When this gripper opens, its piston needs a soft stop. The stop travels with a 9.96 mm steel rod and rests on a flat 24 mm washer. Over the last 0.8 mm above the washer the rod tapers to 9.4 mm. At the end of the stroke the stop meets the flat underside of an aluminium cover, whose face runs from about 10.9 to 19.4 mm in diameter.

The washer must still be 1 mm short of the cover at that point, so that an air hole beside it stays open. The air pushes with up to 344 N, up to 150 times a minute, at -5 to 60 degrees C, with lithium grease around. It should stay on the rod without any other piece. 1,500 a year.

A flat ring, 1 mm thick, is all the gap allows and all the job needs. NBR stands the grease and the temperature range.

The hole is 9.2 mm, so the ring stays stretched by 2 to 8% along the rod's taper and holds itself there. The outside is 16 mm, well within the cover's flat face. That leaves roughly 107 mm² in contact, and 344 N presses on it with about 3 MPa.

Being flat, it can be cut from strip in one stroke of a steel-rule die, which costs little to make; a rubber mould would add nothing to this shape.

The model, in build123d:

```python
"""Bumper. Its hole is stretched over the rod."""

from build123d import *

BUMPER_D, BUMPER_HOLE_D, BUMPER_T = 16, 9.2, 1
ON_BASE = (Align.CENTER, Align.CENTER, Align.MIN)

with BuildPart() as bumper:
    Cylinder(BUMPER_D / 2, BUMPER_T, align=ON_BASE)
    Hole(BUMPER_HOLE_D / 2)

result = bumper.part
```
